On a vacuum coater whose lid is carried by a gas spring, this post holds the spring's lower end on the chamber, an upright 304 stainless shell of Ø320 outside with a 2.5 mm wall. Measured from the chamber's axis, the centre of the spring's ball lies 192 mm to the right and 35 mm to the rear; its stud points left at the shell, with a 12 mm hexagon that seats 13 mm from the ball's centre and an M8 thread 12 mm long. The spring pushes down with up to 340 N, the post stands in room air on a chamber that is baked at 120 °C at most, and 40 are needed a year.

The brief puts 340 N on a ball that stands 36 mm off the wall (192 - √(160² - 35²)), so 12 N m must enter a sheet only 2.5 mm thick. The post is turned from 304 stainless, which welds to the shell. Its foot widens from Ø16 to a Ø28 pad, which spreads that moment over more of the thin wall. The pad is milled to the Ø320 curve. Because the post sits 35 mm off the chamber's middle, that curve runs aslant, and the pad is deeper on its rear side.

The Ø16 neck seats the whole hexagon, 13.9 mm over its corners, and leaves 4 mm of metal round the thread. At the thread's end it sees 340 N x 27 mm / 377 mm³ = 24 MPa. The M8 thread is 14 mm deep for the 12 mm stud, and blind, so the drill stays clear of the chamber's wall.

CAD program (FreeCAD, mm):

```python
"""Shell strut post.

The origin lies 160 to the right of the chamber's axis and 35 to the rear; z points right, to the ball, x to the rear and y up.
"""

import FreeCAD as App
import Part
from FreeCAD import Vector

PITCH = {3: 0.5, 4: 0.7, 5: 0.8, 6: 1, 8: 1.25, 10: 1.5, 12: 1.75}
CORE = {3: 2.5, 4: 3.3, 5: 4.2, 6: 5, 8: 6.8, 10: 8.5, 12: 10.2}
SHELL_D = 320
STRUT_X = 192
STRUT_FOOT = (35, 1168)
BALL_RISE = 13
STRUT_THREAD = 14
STRUT_PAD_D = 28
UP = Vector(0, 0, 1)


def turned(*points):
    """Revolves (diameter, z) points about z."""
    corners = [Vector(d / 2, 0, z) for d, z in points]
    profile = Part.Face(Part.makePolygon(corners + corners[:1]))
    return profile.revolve(Vector(0, 0, 0), UP, 360)


def rod(d, start, end):
    way = end - start
    return Part.makeCylinder(d / 2, way.Length, start, way)


def disc(d, z0, z1):
    return rod(d, Vector(0, 0, min(z0, z1)), Vector(0, 0, max(z0, z1)))


def tapped(d, z, depth):
    """A blind thread from the face at z, downward if depth is positive; the drill runs on 1.5 pitches."""
    thread = disc(d, z, z - depth)
    drill = disc(CORE[d], z, z - depth - 1.5 * PITCH[d] * (1 if depth > 0 else -1))
    return [thread, drill]


length = STRUT_X - BALL_RISE - SHELL_D / 2
post = turned((0, -8), (STRUT_PAD_D, -8), (STRUT_PAD_D, 1), (16, 3), (16, length), (0, length))
post = post.cut(rod(SHELL_D, *[Vector(-STRUT_FOOT[0], side * STRUT_PAD_D, -SHELL_D / 2) for side in (-1, 1)]))
for tool in tapped(8, length, STRUT_THREAD):
    post = post.cut(tool)

result = post.removeSplitter()
Part.show(result)
```
